Four posts carry the upper decks of a mobile robot above its electronics shelf. Measured from the shelf's top face, the lower deck's underside must be at 50 mm.

The shelf is 2.28 mm steel with a 6.6 mm hole under each post. An M6 × 12 screw comes up through it, driven by a long key from below. The lower deck is 3.04 mm aluminium, also with a 6.6 mm hole. On top of it stands a spacer with an M6 thread, 14 mm deep and open at the bottom, which has to be joined to your post through the deck.

The decks are built as a unit, upside down on a bench, before they go onto the shelf. A 60 kg load in an emergency stop gives up to 290 N down on one post and 30 N across. Make 400 a year.

The post has to clamp the deck from below and take a screw from the shelf, so it gets a stud at the top and a thread at the bottom, in one piece. I turn it from 12.7 mm hexagon bar in free-cutting steel: the flats take a spanner when the decks are built on the bench. It is blackened.

The hexagon is 50 mm long. The stud stands 13 mm above it; less the 3.04 mm deck, 10 mm goes into the spacer, short of its 14 mm of thread, so the deck is clamped before the stud runs out. A 4.6 mm neck, 2 mm long, lies inside the deck's thickness. There the thread can run out and the shoulder seats flat.

The M6 thread at the foot is 14 mm deep. The screw reaches 9.7 mm into it.

290 N on some 110 mm² of steel at the threaded foot is under 3 MPa. The threads and the spanner flats set the size, not the load.

The model, in CadQuery:

```python
"""Deck post."""

import math

import cadquery as cq

TAP_ROOM = 4
POST_H = 50
POST_AF = 12.7
POST_STUD, POST_NECK_D, POST_NECK, POST_TIP, POST_THREAD = 13, 4.6, 2, 0.7, 14

post = (
    cq.Workplane("XY")
    .polygon(6, POST_AF / math.cos(math.radians(30)))
    .extrude(POST_H)
    .faces(">Z")
    .workplane()
    .circle(POST_NECK_D / 2)
    .extrude(POST_NECK)
    .faces(">Z")
    .workplane()
    .circle(6 / 2)  # M6
    .extrude(POST_STUD - POST_NECK)
    .faces(">Z")
    .edges()
    .chamfer(POST_TIP)
    .faces("<Z")
    .workplane()
    .cboreHole(5, 6, POST_THREAD, depth=POST_THREAD + TAP_ROOM)
)

result = post
```
